A sheet of air clings to the outside of an eight-sided dome, and this panel is one of its facets. Measured from the dome's axis and the floor, its outside is flat at 330 mm height from 56 to 262 mm out. It then turns down through 63 degrees at 280 mm radius, runs straight for 26 mm, turns a further 55 degrees at 90 mm radius and ends after 28 mm. Its side edges meet the next facets over 5 mm ribs, at 22.5 degrees either side of its middle. A 3 mm upright tube passes each seam at 189.5 mm from the axis. Three bushes, 5.5 mm in diameter, stand square to the surface where it slopes 46 degrees, one on the middle line and one 132 mm to each side; each may see 2 N sideways. A foam strip, 4 mm thick, 12 mm wide and 280 mm long, is glued to the inside along the row; the bushes pass through it and are glued to it too. Three panels a year, as light as possible.

The surface curves in one direction only, so it can start as flat sheet. I laser-cut it from 1.5 mm foam and bend it warm over a form. At the tighter radius the outer fibres stretch by about 1.5/(2 x 90) = 0.8%, which warm foam takes without cracking.

One piece covers the whole run, so no joint crosses the flow. The widest place is about 440 mm across. On the inside, each side edge stops 0.05 mm short of the seam for glue. The laser cuts it square to the sheet, so on the outside it stands back further as the surface steepens, up to 0.05 + 1.5 x sin 22.5 = 0.6 mm. Light water-based filler closes that groove before painting. Each edge also has a half-round notch of 1.6 mm radius where the upright tube passes.

The bush holes are 5.6 mm, which leaves a thin glue line. They are drilled after bending, so that they stand square to the curved surface. The panel alone would take a bush's 2 N at 2/(5.5 x 1.5) = 0.24 MPa, about where light foam starts to crush. With the 4 mm strip behind it, this falls to 2/(5.5 x 5.5) = 0.07 MPa, so the strip must be glued in before the bushes are loaded. Water-based acrylic paint finishes the panel, because solvents would eat the foam.

CAD program (build123d, mm):

```python
"""Skirt panel."""

from math import cos, degrees, radians, sin, tan
from build123d import *

FACETS = 8
HALF = 180 / FACETS
SPREAD = tan(radians(HALF))  # half a facet's width for each mm from the axis
SKIN = 1.5
SEAM = 0.05  # glue line at each edge of a panel
CROWN_Z = 330
CROWN_OPEN = 56  # the panel starts this far from the axis
CROWN_FLAT = 262
DOME_R, DOME_SLOPE = 280, 63
WAIST = 26  # straight run between the two bends
CURL_R, CURL_SLOPE = 90, 118
HEM = 28
DOME_RUN = CROWN_FLAT - CROWN_OPEN  # the runs are measured along the outside, from the crown's opening
WAIST_RUN = DOME_RUN + DOME_R * radians(DOME_SLOPE)
HINGE_RUN = WAIST_RUN + WAIST
HEM_RUN = HINGE_RUN + CURL_R * radians(CURL_SLOPE - DOME_SLOPE)
RIM_RUN = HEM_RUN + HEM
STRUT_R = 189.5
TUBE_BORE = 3.2
VANE_PITCH = 132
PIVOT_SLOPE = 46  # the surface's slope at the bushes
BUSH_D = 5.5
BUSH_HOLE = BUSH_D + 2 * SEAM
UP = (Align.CENTER, Align.CENTER, Align.MIN)


def skin(run, depth=0):
    """Distance from the axis, height and slope of a facet, so far along it and so deep under its outside."""
    a, z, slope = CROWN_OPEN, CROWN_Z, 0
    for start, end, radius in ((0, DOME_RUN, 0), (DOME_RUN, WAIST_RUN, DOME_R), (WAIST_RUN, HINGE_RUN, 0), (HINGE_RUN, HEM_RUN, CURL_R), (HEM_RUN, RIM_RUN, 0)):
        step = max(0, min(run, end) - start)
        if radius:
            after = slope + step / radius
            a, z, slope = a + radius * (sin(after) - sin(slope)), z + radius * (cos(after) - cos(slope)), after
        else:
            a, z = a + step * cos(slope), z - step * sin(slope)
    return a - depth * sin(slope), z - depth * cos(slope), degrees(slope)


def run_at(slope):
    return DOME_RUN + DOME_R * radians(slope)


def on_skin(run, depth=0):
    """A frame on a facet: x downstream, y across, z out of the skin."""
    a, z, slope = skin(run, depth)
    return Pos(a, 0, z) * Rot(0, slope, 0)


ROW = (-1, 0, 1)
PIVOTS = on_skin(run_at(PIVOT_SLOPE))


def panel_blank(curled):
    """One gore, its edges square to the sheet, as it lies on the building form."""
    point = lambda run: skin(run, SKIN)[:2]
    end = RIM_RUN if curled else HINGE_RUN
    with BuildPart() as form:
        with BuildSketch(Plane.XZ):
            with BuildLine():
                Line(point(0), point(DOME_RUN))
                RadiusArc(point(DOME_RUN), point(WAIST_RUN), DOME_R - SKIN)
                Line(point(WAIST_RUN), point(HINGE_RUN))
                if curled:
                    RadiusArc(point(HINGE_RUN), point(HEM_RUN), CURL_R - SKIN)
                    Line(point(HEM_RUN), point(RIM_RUN))
                Polyline(point(end), (CROWN_OPEN, point(end)[1]), point(0))
            make_face()
        extrude(amount=DOME_R, both=True)
        with BuildSketch():
            far = 2 * DOME_R
            Polygon((SEAM / SPREAD, 0), (far, SEAM - far * SPREAD), (far, far * SPREAD - SEAM), align=None)
        extrude(amount=CROWN_Z, mode=Mode.INTERSECT)
    covered = [f for f in form.faces() if abs(f.normal_at().Y) < 0.5 and f.normal_at().X > -0.5 and f.normal_at().Z > -0.9]
    with BuildPart() as panel:
        thicken(covered, amount=SKIN)
        with PolarLocations(STRUT_R, 2, -HALF, 4 * HALF):
            Cylinder(TUBE_BORE / 2, CROWN_Z, align=UP, mode=Mode.SUBTRACT)
    return panel.part


blank = panel_blank(curled=True)
with BuildPart() as panel:
    add(blank)
    with Locations(*[PIVOTS * Pos(0, n * VANE_PITCH) for n in ROW]):
        Cylinder(BUSH_HOLE / 2, 4 * SKIN, mode=Mode.SUBTRACT)

result = panel.part
```
